This is the foremost cross piece of a welded frame that carries a robot's cargo bed. Zero is the frame's centre line, at the height of the rails' underside.

Two rails of 40 mm square steel tube run fore and aft, with inner faces 270 mm either side of zero. The piece joins their front ends, flush with them in front and on top, at 40 up. Two risers of the same tube come up from below at 140 either side, and end at height 0.

A bracket with a 0.2 kg laser scanner hangs on the front face. It has two 6.6 mm holes, 28 either side of centre and 20 up, and fitters reach it only from the front. At worst the whole cargo, 1,000 N, stands midway between the risers. Outdoor use; 50 a year.

The rails and risers leave a space 540 long and 40 high, so a 40 mm square tube in S235, sawn to 540, fits and welds to all four.

The wall follows from the cargo. With 1,000 N in the middle of the 280 mm between risers, the moment is 1,000 x 280 / 4 = 70 N m. A wall of 1.2 mm gives a section modulus of 2,240 mm³, so the stress is 31 MPa against a yield of 235.

That wall is too thin to tap, and nobody can hold a nut inside the tube. So the front face has two 9 mm holes for M6 rivet nuts, 28 either side of centre. They lie at mid height, where bending stress is lowest. They are drilled in a jig before welding and masked when the frame is painted.

The part in FreeCAD (millimetres):

```python
"""Front member. Origin in the middle of the tube, 20 above the rails' underside."""

import FreeCAD as App
import Part
from FreeCAD import Vector

TUBE = 40
RAIL_WALL = 1.2
TUBE_R = 3
RAIL_Y = 290
CROSS_L = 2 * RAIL_Y - TUBE
RIVET_NUT_D = 9
T = 2
LIDAR_BOLT_Y = 28
SIDES = (-1, 1)


def rounded_bar(w, r):
    """A square bar along y, centred on the origin, with its long edges rounded."""
    bar = Part.makeBox(w, CROSS_L, w, Vector(-w / 2, -CROSS_L / 2, -w / 2))
    long_edges = [e for e in bar.Edges if abs(e.Length - CROSS_L) < 0.001]
    return bar.makeFillet(r, long_edges)


def drill(shape, points, d, depth=3 * T):
    """Holes from each point into the front wall, along +x."""
    holes = [Part.makeCylinder(d / 2, depth, p, Vector(1, 0, 0)) for p in points]
    return shape.cut(holes)


tube = rounded_bar(TUBE, TUBE_R).cut(
    rounded_bar(TUBE - 2 * RAIL_WALL, TUBE_R - RAIL_WALL)
)
result = drill(tube, [Vector(-TUBE / 2, s * LIDAR_BOLT_Y, 0) for s in SIDES], RIVET_NUT_D)

Part.show(result)
```
